In a drone's outrunner motor a shaft must guide the spinning housing in two ball bearings of 8 mm bore and hold it down against 88 N of propeller lift. Measured down from the housing's top face, the housing's 7.97 mm bore is 7 mm long, the bearings lie from 8 to 14 mm and from 27 to 33 mm, and the lift must reach the lower face of the lower inner ring, while a propeller bar with a 10 mm bore sits on the top face and needs centring. The motor runs at up to 5,500 rpm in spray mist, quick tilting bends the shaft by about 4 N m, and 6,000 shafts are made a year.

Propeller and magnets both join the housing, so the shaft carries no drive torque, only lift and bending. That allows 303 stainless steel, which turns freely and resists the mist.

A head of 9.96 mm on top does two jobs: its shoulder holds the housing down, and its 3 mm of height centres the propeller bar. Below it, 8.03 mm presses into the housing, with 0.03 mm of interference once its bore is 8.00 mm. From there down the shaft is 7.99 mm, so the inner rings can slide and a spring can preload them. But the shaft goes in from above, so these 7.99 mm must first pass the housing's bore. At 7.97 mm it is 0.02 mm too tight for them, and can score the seats that the rings slide on. The housing's designer is therefore asked to open the bore to 8.00 mm, which the bearing seats pass with 0.01 mm to spare, and the press seat is drawn to suit. No shaft should be made before that is agreed, as the two changes belong together: in a 7.97 mm bore the interference would be 0.06 mm.

The shaft ends level with the lower ring's lower face. An M5 thread, 10 mm deep, takes a screw whose washer seats on the shaft's end and catches the ring, so tightening can't crush the bearings.

Bending peaks at the upper bearing, above the drilled hole, where 4 N m on 50 mm³ is 80 MPa. Both ends have 0.3 mm lead-ins.

CAD program (build123d, mm):

```python
"""Motor shaft. z runs up from the motor's underside; the housing's top face lies at z = 37. Its head holds the housing down against the thrust and centres the propeller; its washer seats on its end, and the inner rings slide on it."""

import math
from build123d import *

LEAD_IN, DRILL_POINT = 0.3, 1 / math.tan(math.radians(59))  # the length of a 118 degree point over the drill's radius
MOTOR_H = 37
TOWER_H = 30
BEARING_BORE = 8
BELL_PRESS = 0.03  # the press seat's interference in the housing's bore once that is opened from 7.97 to 8.00, which the bearing seats pass freely
BEARING_Z = (4, 23)
PILOT_D, PILOT_H, SHAFT_TAP, SHAFT_DRILLED, SHAFT_PLAY = 10, 3, 10, 13, 0.01
SHAFT_HEAD_D = PILOT_D - 0.04
ADD = Mode.ADD
CUT = Mode.SUBTRACT
UP = (0, 0, 1)
ON_FLOOR = (Align.CENTER, Align.CENTER, Align.MIN)


def outline(plane, points):
    """A closed outline; a third number rounds that corner."""
    with BuildSketch(plane) as sketch:
        Polygon(*[point[:2] for point in points], align=None)
        for u, v, *radius in points:
            if radius:
                fillet(sketch.vertices().sort_by_distance((u, v, 0))[0], radius[0])
    return sketch.sketch


def peg(at, way, d, length, draft=0, mode=ADD):
    """A round boss from a point along a direction, narrowing by its draft."""
    with Locations(Plane(at, z_dir=way).location):
        if draft:
            Cone(d / 2, d / 2 - length * math.tan(math.radians(draft)), length, align=ON_FLOOR, mode=mode)
        else:
            Cylinder(d / 2, length, align=ON_FLOOR, mode=mode)


def hole(at, way, d, depth, draft=0):
    peg(at, way, d, depth, draft, CUT)


def turned(points, mode=ADD):
    """An outline of (radius, z) revolved about z."""
    revolve(outline(Plane.XZ, points), Axis.Z, mode=mode)


SHAFT_LOW, SHAFT_SEAT_D = BEARING_Z[0], BEARING_BORE - SHAFT_PLAY

r, seat, head, top = (BEARING_BORE + BELL_PRESS) / 2, SHAFT_SEAT_D / 2, SHAFT_HEAD_D / 2, MOTOR_H + PILOT_H
with BuildPart() as shaft:
    turned([(0, SHAFT_LOW), (seat - LEAD_IN, SHAFT_LOW), (seat, SHAFT_LOW + LEAD_IN), (seat, TOWER_H - 0.5), (r, TOWER_H), (r, MOTOR_H), (head, MOTOR_H), (head, top - LEAD_IN), (head - LEAD_IN, top), (0, top)])
    hole((0, 0, SHAFT_LOW), UP, 5, SHAFT_TAP)
    turned([(0, SHAFT_LOW), (2.1, SHAFT_LOW), (2.1, SHAFT_LOW + SHAFT_DRILLED), (0, SHAFT_LOW + SHAFT_DRILLED + 2.1 * DRILL_POINT)], CUT)

result = shaft.part
```
